Background: the tube column of an X-ray table stands on a round flange that swings about a horizontal axis. A gap lies between flange and column, through which the column's cables climb. A pair of these parts, one on each side, joins the two.

Requirements, measured from the flange's rear face and the swing axis:
- Flange: steel, 244 mm diameter, 12 mm thick, with a 156 mm bore for the cables.
- Column: steel box tube, 160 mm wide and 80 mm deep. Its front face is 89 mm behind the flange, and its foot 95 mm below the axis.
- Both joints are permanent.
- With the table upright the column lies level and puts 1.47 kNm about the swing axis through the pair.
- The gap must stay open upward between the two parts.

300 a year are needed.

Plates on the column's two sides leave the gap open for the cables, which a block or a closed box would not. Each is 8 mm S235, cut by laser and welded.

The plates' middles are 168 mm apart, so 1.47 kNm loads them with 1,470 / 0.168 = 8.75 kN each, in opposite directions along the column. At the flange, 89 mm from the column, the plate is 160 mm high with a section modulus of 8 × 160² / 6 = 34,100 mm³. The stress there is 8,750 × 89 / 34,100 = 23 MPa. The height is also what the flange allows: at 88 mm from its centre its edge is 84 mm above the axis, so the weld stays on it.

On the column the plate laps 60 mm of the 80 mm side and runs from 86 mm below the axis to 200 mm above. The long lap spreads the load into the tube's 6 mm wall. A sloping edge joins the low end at the flange to the high end at the column, so the section changes gradually.

The part in build123d (millimetres):

```python
"""Column cheek.

x runs from the flange toward the column, with the flange's rear face at x = 828; y runs up from the swing axis.
"""

import math
from collections import namedtuple
from build123d import *

RING_SEAT = 3
Slewing = namedtuple("Slewing", "bore outer wide track roller count inner_circle outer_circle screw head sink start")
SWING_RING = Slewing(115, 240, 28, 178, 11, 12, 139, 217, 8, 14, 8.4, 0)
UPRIGHT_Y = 753
UPRIGHT_T = 15
UPRIGHT_BACK = UPRIGHT_Y + UPRIGHT_T
SWING_SECTOR_T = 20
SWING_SPACER_T = 3
SWING_RING_Y = UPRIGHT_BACK - RING_SEAT
SWING_SECTOR_Y = SWING_RING_Y + SWING_RING.wide + SWING_SPACER_T
FLANGE_Y = SWING_SECTOR_Y + SWING_SECTOR_T
FLANGE_T = 12
COLUMN_Y = 917
CHEEK_T = 8


def contour(corners):
    """A face through corners (x, y), or (x, y, radius) where they are rounded."""
    points = [Vector(*corner[:2]) for corner in corners]
    ends, edges = [], []
    for k, corner in enumerate(corners):
        here = points[k]
        back, ahead = (points[k - 1] - here).normalized(), (points[(k + 1) % len(points)] - here).normalized()
        radius, half = (corner[2] if len(corner) > 2 else 0), math.radians(back.get_angle(ahead)) / 2
        ends.append((here + back * (radius / math.tan(half)), here + ahead * (radius / math.tan(half))))
        if radius:
            edges.append(Edge.make_three_point_arc(ends[-1][0], here + (back + ahead).normalized() * (radius / math.sin(half) - radius), ends[-1][1]))
    edges += [Edge.make_line(a[1], b[0]) for a, b in zip(ends, ends[1:] + ends[:1]) if (a[1] - b[0]).length > 1e-6]
    face = Face(Wire.combine(edges)[0])
    return face if face.normal_at().Z > 0 else -face


start, end = FLANGE_Y + FLANGE_T, COLUMN_Y + 60
with BuildPart() as cheek:
    with BuildSketch():
        add(contour([(start, -80), (end, -86, 10), (end, 200, 20), (COLUMN_Y, 200, 30), (start, 80)]))
    extrude(amount=CHEEK_T)

result = cheek.part
```
